A bare wafer lies in a shallow round box, and your piece holds it down. Take heights from the wafer's back, on the box's axis.

The wafer is 100 mm across, in a bore of 101.2 mm. You may touch only the outer 5 mm of its back. Its one flat, 32.5 mm long, lies 47.3 mm from the centre and may face any way. The lid's flat underside comes down to 3.53 mm and yields 0.12 mm per newton. A lip near its edge, inner radius 49.4 mm, reaches down to 2.3 mm. The lid turns 20° as it shuts, and that turn must not drag anything over the wafer.

Push with 2.3 to 3.5 N in all when new, and lose as little as you can over a year. The user lays the piece in by hand and may rinse it in deionised water or isopropanol. Storage is at 0 to 55 °C. We need 200,000 a year.

The lid must slip on this piece while the piece stays still on the wafer. So the lid bears on a small raised ring, radius 14.25 mm, and the wafer is pressed at 48 mm, where friction has over three times the lever.

Eight arms, 8 mm wide and 1.4 mm thick, slope down from the hub. The flat spans 38° and the arms stand 45° apart, so at most one is centred over it. The 99 mm span clears the bore by 1.1 mm a side.

Free, the ring stands at 5.33 mm, so shutting takes up 1.8 mm. Arms bending from ring to tip give about 0.63 mm/N; with the lid's 0.12 that makes 2.4 N. Stress at the arm roots is about 3 MPa, low because polypropylene creeps. Heat will still relax it.

Clear polypropylene stands water and isopropanol and is injection moulded, with 4 mm root fillets. The gate sits in a well 0.8 mm below the ring.

The part in build123d (millimetres):

```python
"""Spider spring."""

from math import radians, tan
from build123d import *

WAFER_D = 100
WAFER_T = 0.525
POCKET_R = 50.6  # wafer pocket 100
SHOULDER_Z = 8.2
RIM_Z = 12.2  # the shut lid lies on it
DISH_SLOPE = 5
WELL_R = 1.2
WELL_H = 0.5
ARMS = 8
ARM_W = 8
TIP_R = 49.5
TIP_LAND = 1.5
TIP_CORNER = 1.5
ROOT_FILLET = 4
HUB_R = 23
SPRING_T = 1.4
RING_R = 14.25
RING_W = 2.5
RING_H = 1
CROWN_R = 5.2
CROWN_H = 0.25
PIP_R = 2.2
PIP_EDGE = 0.6
PIP_CLEAR = 0.3  # under the ring; the gate lies in a well in the pip
SQUEEZE = 1.8  # of spring and lid together: about 2.4 N on the wafer's rim


def rise(run, angle):
    """Height that a slope gains over a run."""
    return run * tan(radians(angle))


DISH_Z = SHOULDER_Z - rise(POCKET_R, DISH_SLOPE)
SEAT_Z = DISH_Z + rise(WAFER_D / 2, DISH_SLOPE)
SPRING_H = RIM_Z - SEAT_Z - WAFER_T + SQUEEZE
HUB_Z = SPRING_H - RING_H - SPRING_T


def spring_disc():
    """The spring's section turned all round, before the arms are cut from it."""
    top, pip = HUB_Z + SPRING_T, SPRING_H - PIP_CLEAR
    knee, edge = TIP_R - TIP_LAND, TIP_R + 1
    inner, outer = RING_R - RING_W / 2, RING_R + RING_W / 2
    with BuildPart() as disc:
        with BuildSketch(Plane.XZ):
            with BuildLine():
                Polyline((outer, top), (HUB_R, top), (knee, SPRING_T), (edge, SPRING_T),
                         (edge, 0), (knee, 0), (HUB_R, HUB_Z), (outer, HUB_Z))
                ThreePointArc((outer, HUB_Z), (RING_R, HUB_Z + RING_H / 2), (inner, HUB_Z))
                Polyline((inner, HUB_Z), (CROWN_R, HUB_Z), (PIP_R, HUB_Z + CROWN_H), (0, HUB_Z + CROWN_H), (0, pip - WELL_H),
                         (WELL_R - WELL_H, pip - WELL_H), (WELL_R, pip), (PIP_R - PIP_EDGE, pip))
                TangentArc((PIP_R - PIP_EDGE, pip), (PIP_R, top + CROWN_H), tangent=(1, 0))
                Polyline((PIP_R, top + CROWN_H), (CROWN_R, top), (inner, top))
                ThreePointArc((inner, top), (RING_R, SPRING_H), (outer, top))
            make_face()
        revolve(axis=Axis.Z)
    return disc.part


with BuildPart() as spring:
    with BuildSketch() as star:
        with PolarLocations(0, ARMS):
            Rectangle(TIP_R + 1, ARM_W, align=(Align.MIN, Align.CENTER))
        Circle(HUB_R)
        Circle(TIP_R, mode=Mode.INTERSECT)
        fillet([v for v in star.vertices() if Vector(v).length < HUB_R + 1], ROOT_FILLET)
        fillet([v for v in star.vertices() if Vector(v).length > TIP_R - 1], TIP_CORNER)
    extrude(amount=SPRING_H + 1, both=True)
    add(spring_disc(), mode=Mode.INTERSECT)

result = spring.part
```
